- Carries one phase, 909 A at 400 V, from a transformer's flexible link across the room and through a partition to a switch panel.
- Datum: middle of the link's joint. The link's face is the plane x = 0, 80 wide over y ±40; the bar lies on its −x side.
- The cross run has its near face at y −380. The last run has its outer face at x −858.
- Far joint: an 80 mm wide bar on that outer face, four M12 on a 40 mm square, middle at y −1220, same height.
- Clamps grip upper and lower edges: at y −100 on the first run; at x −39, −424 and −739 on the cross run; at y −645 on the last. A slotted support steadies the last run at y −830.
- Other phases run parallel, 60 apart. Short circuit: 35 kA peak.
- Warm, dusty air.
- 200 a year.

With neighbours only 60 mm apart, an 80 mm wide bar cannot lie flat. It stands on edge, which also gives the clamps their edges to grip and leaves 52 mm of air between bars.

The section is 80 x 8 mm, 909 / 640 = 1.4 A/mm². On edge, the short-circuit force works against the thin 8 mm direction, so the clamp spacing decides. The force is about 3.5 N/mm. Over the longest gap between clamps, 385 mm, it gives 3.5 × 385² / 8 / 853 = 76 MPa, which hard copper bar stands.

Two square bends, 12 mm inside radius, make a Z with runs of 420, 850 and 880 mm. No joint interrupts it. Four 13.5 mm holes take the far joint. The near end has none, because the link is brazed to it over the full 80 mm lap.

It is cut and bent from 8 mm copper and left bare, with a greased joint at the far end.

CAD program (FreeCAD, mm):

```python
"""Incoming bar c."""

import FreeCAD as App
import Part
from FreeCAD import Vector

WIDTH = 2200
LENGTH = 4800
CLEAR = {4: 4.5, 4.8: 5.5, 5: 5.5, 6: 6.6, 8: 9, 10: 11, 12: 13.5, 16: 17.5, 20: 20.5}
POST_FAR = 180
LOW_BAY = (3570, LENGTH - POST_FAR)
LOW_Y = sum(LOW_BAY) / 2
PARTITION_Y = 3380
CABINET_W = 800
LV_FRONT = 90
ROW_Y = tuple(PARTITION_Y - (k + 0.5) * CABINET_W for k in (2, 1, 0))
BAR_W = 80
BAR_T = 8
INCOMING_Y = (115, 175, 235, 295)
INCOMING_TURN = 145
LV_BUSHING_X, LV_BUSHING_Y = [(k - 1.5) * 190 for k in range(4)], 125  # a, b, c, n
FLAG_T = 16
DROPPER_X = (-220, -120, -20, -320)  # a, b, c, n in the incomer panel


def about(size, middle=0):
    return middle - size / 2, middle + size / 2


def grid(us, vs):
    return [(u, v) for u in us for v in vs]


def round_corners(shape, spots, r):
    """Fillets the edges along z that stand at the given (x, y) spots."""
    edges = [
        e for e in shape.Edges
        if any(e.CenterOfMass.distanceToPoint(Vector(x, y, 0)) < 0.01 for x, y in spots)
    ]
    return shape.makeFillet(r, edges)


def bar_end(u=0, v=0):
    """Bar end 80: four holes about a middle that lies 40 from the end."""
    return grid(about(40, u), about(40, v))


k = 2
bend = 12  # inside radius

across = LV_FRONT + INCOMING_Y[k] - WIDTH / 2 - (LV_BUSHING_X[k] - FLAG_T / 2 - 1.5 * BAR_T) - BAR_T
turn, end = -INCOMING_TURN - INCOMING_Y[k], ROW_Y[2] - DROPPER_X[k] - LOW_Y - LV_BUSHING_Y

section = [
    (-BAR_T, BAR_W / 2),
    (-BAR_T, turn),
    (across, turn),
    (across, end - BAR_W / 2),
    (across + BAR_T, end - BAR_W / 2),
    (across + BAR_T, turn - BAR_T),
    (0, turn - BAR_T),
    (0, BAR_W / 2),
]
points = [Vector(x, y, -BAR_W / 2) for x, y in section]
bar = Part.Face(Part.makePolygon(points + points[:1])).extrude(Vector(0, 0, BAR_W))
bar = round_corners(bar, [(-BAR_T, turn), (across + BAR_T, turn - BAR_T)], bend)
bar = round_corners(bar, [(across, turn), (0, turn - BAR_T)], bend + BAR_T)

holes = [
    Part.makeCylinder(CLEAR[12] / 2, BAR_T + 2, Vector(across - 1, y, z), Vector(1, 0, 0))
    for y, z in bar_end(end)
]

result = bar.cut(holes)
Part.show(result)
```
